We need the fixed axle of a hub-motor wheel for an indoor robot, 6,000 a year. Measure along the axle from the tyre's middle, outboard positive.

- Clamp block: a slot 14 mm wide, from -36 to -74.
- Two 6003 bearings (17 x 35 x 10 mm), inner faces near -14 and +14. The inboard one is to be fixed, the outboard one free to slide.
- Stator: 20 mm bore with a 5 mm key, from -4 to 8. An encoder on the same seat and key reaches 13.8. Both are glued on.
- Cable: 6.5 mm thick. It comes from the inboard end and splits into two bundles of about 3.5 mm, which must emerge between inboard bearing and stator, each through a nylon bush 6.9 mm outside, 5.8 inside and 5 long.
- The hub's cover closes the outboard side at 25.5.

At worst the wheel carries 500 N, with 300 N sideways at the floor, 85 mm below. The motor's peak torque is 20 N m. The hub is sealed.

The bearings fix the diameter at 17 mm and the cable needs a hole through the middle, so the wall has to carry the load. A 9 mm bore passes the 6.5 mm cable. At the edge of the clamp the moment is 500 x 36 + 300 x 85 = 43.5 N m. On the section there, about 430 mm³, that is 101 MPa, which C45 steel bears easily.

The axle is turned, milled, and ground on its shank and three seats in one holding, so that bearings and encoder run true. A 22 mm collar from -14 to -4 stops the inboard bearing on one side and the stator on the other. A 7 mm cross hole through it lets the two bundles out at opposite ends.

The inboard seat is 17.01 mm for a press fit. The shank behind it is 16.98, so the bearing passes freely. The outboard journal is 16.99 and lets its bearing slide.

Two flats, 13.96 mm apart, sit in the clamp's slot and hold the motor's torque.

The bore alone would leave the hub unsealed: it is open by 1.25 mm all round the cable, and leads in from the inboard end. Once the cable is in, that end is therefore filled round it with neutral-cure silicone, 10 mm deep. The silicone cures inward from the mouth, some 2 mm in the first day, so the cable is left at rest for that day.

Sharp ends on the bore would chafe the cable and give the grinder's centres no seat. Each end therefore has a 60° bevel, 11 mm across at its mouth and 1.7 mm deep. At the inboard end its edges are smoothed after grinding.

CAD program (FreeCAD, mm):

```python
"""Axle."""

import FreeCAD as App
import Part
from FreeCAD import Vector

TRACK = 390
ARM_Y = 140
ARM_W = 38
AXLE_D, AXLE_FLATS, AXLE_END, AXLE_BORE, STATOR_SEAT, COLLAR_D = 17, 14, -79, 9, 20, 22
BEARING_W = 10
BEARING_Z = 14
TIGHT = 0.01
SHANK_D, BOND_GAP = AXLE_D - 0.02, 0.04  # the inboard bearing passes the shank freely
FLOATING_D = AXLE_D - 0.01
STATOR_HUB = (-4, 8)
CABLE_HOLE_Z = -9
CABLE_HOLE = 7
BORE_MOUTH = 11  # across the 60 degree bevel at each end of the bore
KEY, KEY_Z = (5, 5, 14), 5.5  # DIN 6885; it holds the stator and clocks the encoder's head
BOTH = (-1, 1)
BACKWARD = Vector(1, 0, 0)

FLATS_Z = (ARM_Y - TRACK / 2 - ARM_W / 2 - 0.1, ARM_Y - TRACK / 2 + ARM_W / 2 + 0.1)
AXLE_TIP, SHANK_END = BEARING_Z + BEARING_W - 0.5, -BEARING_Z - BEARING_W - 1
CHAMFER = 0.8

shank, r, tip, seat, collar, end = SHANK_D / 2, (AXLE_D + TIGHT) / 2, FLOATING_D / 2, (STATOR_SEAT - BOND_GAP) / 2, COLLAR_D / 2, AXLE_TIP
profile = [
    (0, AXLE_END), (shank - CHAMFER, AXLE_END), (shank, AXLE_END + CHAMFER), (shank, SHANK_END),
    (r, SHANK_END), (r, -BEARING_Z), (collar, -BEARING_Z), (collar, STATOR_HUB[0]),
    (seat, STATOR_HUB[0]), (seat, BEARING_Z - 0.5), (seat - 0.5, BEARING_Z), (tip, BEARING_Z),
    (tip, end - CHAMFER), (tip - CHAMFER, end), (0, end), (0, AXLE_END),
]
wire = Part.makePolygon([Vector(x, 0, z) for x, z in profile])
axle = Part.Face(wire).revolve(Vector(0, 0, 0), Vector(0, 0, 1), 360)

# its inboard end is filled with silicone round the cable
axle = axle.cut(Part.makeCylinder(AXLE_BORE / 2, AXLE_TIP - AXLE_END + 2, Vector(0, 0, AXLE_END - 1)))

# seats for the grinder's centres; the inboard one's edges are then smoothed for the cable
mouth_h = BORE_MOUTH / 2 * 3 ** 0.5
axle = axle.cut(Part.makeCone(0, BORE_MOUTH / 2, mouth_h, Vector(0, 0, AXLE_TIP - mouth_h)))
axle = axle.cut(Part.makeCone(BORE_MOUTH / 2, 0, mouth_h, Vector(0, 0, AXLE_END)))

for s in BOTH:
    x = s * (AXLE_FLATS / 2 - 0.02 + 5)
    axle = axle.cut(Part.makeBox(10, 20, FLATS_Z[1] - FLATS_Z[0], Vector(x - 5, -10, FLATS_Z[0])))

key_r = KEY[0] / 2 - TIGHT
key_y = STATOR_SEAT / 2 - 3
low, high = KEY_Z - KEY[2] / 2 + TIGHT, KEY_Z + KEY[2] / 2 - TIGHT
a, b = Vector(-key_r, key_y, low + key_r), Vector(key_r, key_y, low + key_r)
c, d = Vector(key_r, key_y, high - key_r), Vector(-key_r, key_y, high - key_r)
slot = Part.Wire([
    Part.Arc(a, Vector(0, key_y, low), b).toShape(),
    Part.LineSegment(b, c).toShape(),
    Part.Arc(c, Vector(0, key_y, high), d).toShape(),
    Part.LineSegment(d, a).toShape(),
])
axle = axle.cut(Part.Face(slot).extrude(Vector(0, 5, 0)))

# the phases come in at one end, the sensors' wires at the other
axle = axle.cut(Part.makeCylinder(CABLE_HOLE / 2, COLLAR_D + 2, Vector(-collar - 1, 0, CABLE_HOLE_Z), BACKWARD))

result = axle.removeSplitter()
Part.show(result)
```
